- Backs up the thin front flange of a rack rail and holds the standoff to which a console's ear is screwed. The standoff's axis is the datum.
- The flange behind is 1.2 mm thick and 43 mm high. Its upper half is flat from 7.95 mm inboard, where its bend ends, and its lower half from 6.95 mm; both reach 5.75 mm outboard.
- M6 rack screws pass through plate and flange 15.875 mm above and below the datum, and clamp both to the post.
- The standoff has a knurled spigot, 6.55 mm across, which is flared behind the plate. An 8.5 mm hole in the flange makes room for the rim.
- A stuck drawer pulls the standoff forward with 100 N.
- Dry indoor use, black. The same piece should serve left and right rails.
- 4,000 a year, two in each kit.

The 100 N pull sets the thickness. Taking the plate as a beam between the rack screws, 100 x 31.75 / 4 = 794 N·mm acts at the seat, where 13.7 - 6.5 = 7.2 mm of width is left. In 2 mm sheet that gives 165 MPa, while DC01's yield is only sure to reach 140 MPa. But the rack screws clamp the plate's ends, which halves the moment to 100 x 31.75 / 8 = 397 N·mm and the stress to 83 MPa. In 1.2 mm, clamped likewise, it would be about 230 MPa.

The outline covers the flange, 13.7 x 43 mm, and starts right at its bend. The 6.5 mm seat grips the 6.55 mm knurl, and the rack holes are also 6.5 mm, for M6. The hole pattern is symmetric top to bottom, so the plate fits either rail.

It is a flat laser blank of galvanised DC01 with every hole cut in one go, then tumbled to take off the burrs. Powder coating waits until it is welded to the flange.

The model, in FreeCAD:

```python
"""Ear plate. Doubles the front flange. It lies flat, with the standoff's seat at the origin and x outward."""

import FreeCAD as App
import Part
from FreeCAD import Vector

T = 1.2
PLATE_T = 2
CORNER = 1                          # radius on cut corners
FLANGE_H = 43
FLANGE_W = 15.5
HOLE_PITCH, HOLE_D = 31.75, 6.5
POST_GAP = 1                        # between the rail's side and the post: room for the flange's bend and the coat
HOLE_Y = T + POST_GAP + (465.1 - 450) / 2
PLATE_Y = 1.5 * T                   # the ear plate backs the flange right from its bend
SEAT_D = 6.5

plate = Part.makeBox(FLANGE_W - PLATE_Y, FLANGE_H, PLATE_T, Vector(PLATE_Y - HOLE_Y, -FLANGE_H / 2, 0))
upright = [e for e in plate.Edges if e.BoundBox.ZLength > PLATE_T / 2]
plate = plate.makeFillet(CORNER, upright)

holes = [Part.makeCylinder(HOLE_D / 2, PLATE_T + 2, Vector(0, y, -1)) for y in (-HOLE_PITCH / 2, HOLE_PITCH / 2)]
seat = Part.makeCylinder(SEAT_D / 2, PLATE_T + 2, Vector(0, 0, -1))
plate = plate.cut(holes + [seat])

result = plate
Part.show(result)
```
